A cornet's bell ends in a thin edge that would bend at the first knock. The edge is therefore rolled back over a stiffener, which is the part wanted here.

- The bell is annealed brass sheet, 0.6 mm thick.
- The roll starts where the bell's outside face is 114.8 mm across and leans 62° from the bell's axis. It curls outward and back through 250°.
- The sheet must not crack in the roll.
- The finished rim may be up to 125 mm across.
- The bell gets stood on its rim and bumped against music stands.
- The joint is soldered, and the whole bell is plated afterwards.
- 1,000 a year.

The stiffener sets how tightly the sheet curls, so its thickness comes from the sheet. With 1.6 mm wire and 0.02 mm of room, the inside of the roll has a radius of 0.82 mm. The sheet's outer skin then stretches by 0.3 / 1.12 = 27 per cent, which annealed brass takes.

The wire's centre lies just outside the start of the roll, on a circle 115.6 mm across. Each hoop uses π × 115.6 = 363 mm of wire and is simply rolled round. With the sheet about it, the finished rim is 118.4 mm across.

I use cartridge brass, like the bell: it solders and plates the same way, and no second metal sits in a damp joint.

The model, in CadQuery:

```python
"""Rim wire."""

from math import atan2, cos, degrees, radians, sin
import cadquery as cq

LAP = 3
RIM_WIRE = 1.6
THROAT_D, FLARE_D, BELL_STEM_L = 16.5, 27.5, 172
BELL_CONE = degrees(atan2(FLARE_D - THROAT_D, 2 * BELL_STEM_L))
FLARE = [LAP, (7, 240), (15, 137), (38.3, 64.5), 2.2]
RIM_CURL = (250, RIM_WIRE / 2 + 0.02)


def rim_radius():
    """The distance from the bell's axis to the centre of the rim's curl."""
    y, heading = FLARE_D / 2, BELL_CONE
    for move in FLARE:
        if isinstance(move, tuple):
            angle, radius = move
            y += radius * (cos(radians(heading)) - cos(radians(heading + angle)))
            heading += angle
        else:
            y += move * sin(radians(heading))
    return y + RIM_CURL[1] * cos(radians(heading))


# The hoop inside the rim's bead
result = (
    cq.Workplane("XZ")
    .moveTo(rim_radius(), 0)
    .circle(RIM_WIRE / 2)
    .revolve(360, (0, 0, 0), (0, 1, 0))
)
```
